- Spreads a clamp screw's thrust on the underside of a wooden table top, and stands still on the wood while the screw turns.
- Datum: the screw's shoulder, a flat ring 7.6 mm across, which pushes from below.
- From the shoulder a 5 mm spigot rises on the same axis. After fitting, its end is flared to 7 mm across and stands about 1.2 mm above the floor of this piece. It must not touch the wood.
- The clamp's frame leaves a radius of 17 mm round the axis.
- Thrust: up to 1,700 N. It should rock a little to suit an uneven top.
- Damp, with some juice; 20,000 a year.

A shallow dish does both jobs: its floor sits on the screw and its raised rim meets the wood, with the flared tip sunk between them. It is stamped from 3 mm S355 strip: blanked, dished, then trimmed and pierced.

The hole is 5.3 mm, 0.3 mm over the spigot, so the pad turns and rocks. The floor stays flat to a radius of 3.9 mm, just past the shoulder's 3.8 mm. The rim stands 4 mm higher than the floor, which leaves the flare nearly 3 mm below the wood. Bends of 7.5 mm radius at mid-thickness suit the thick strip.

At 31 mm across it fits the frame's room. Only a ring about 1 mm wide is quite flat, so at full thrust it will print a mark in soft wood before the rounded bend shares the load.

The part in CadQuery (millimetres):

```python
"""Pad. A dished washer that swivels on the screw's tip."""

import math

import cadquery as cq

SPIGOT_D = 5
PAD_PLAY = 0.3
PAD_D, PAD_SHEET, PAD_DISH, PAD_FLOOR_R, PAD_RIM_R, PAD_BEND = 31, 3, 4, 6, 12.5, 7.5

bore_r = (SPIGOT_D + PAD_PLAY) / 2
slope = math.atan2(PAD_DISH, PAD_RIM_R - PAD_FLOOR_R)
miter = PAD_SHEET / 2 * math.tan(slope / 2)

# Corners of the sheet's section, on its lower and upper faces
floor_low = (PAD_FLOOR_R + miter, 0)
floor_high = (PAD_FLOOR_R - miter, PAD_SHEET)
rim_low = (PAD_RIM_R + miter, PAD_DISH)
rim_high = (PAD_RIM_R - miter, PAD_DISH + PAD_SHEET)


def corners(p, q):
    """Selects the section's vertices at p and q."""
    return cq.selectors.NearestToPointSelector((*p, 0)) + cq.selectors.NearestToPointSelector((*q, 0))


section = (
    cq.Sketch()
    .polygon([
        (bore_r, 0),
        floor_low,
        rim_low,
        (PAD_D / 2, PAD_DISH),
        (PAD_D / 2, PAD_DISH + PAD_SHEET),
        rim_high,
        floor_high,
        (bore_r, PAD_SHEET),
        (bore_r, 0),
    ])
    # Inside and outside of the two bends
    .vertices(corners(floor_high, rim_low))
    .fillet(PAD_BEND - PAD_SHEET / 2)
    .reset()
    .vertices(corners(floor_low, rim_high))
    .fillet(PAD_BEND + PAD_SHEET / 2)
    .reset()
)

pad = cq.Workplane("XZ").placeSketch(section).revolve(360, (0, 0, 0), (0, 1, 0))

result = pad
```
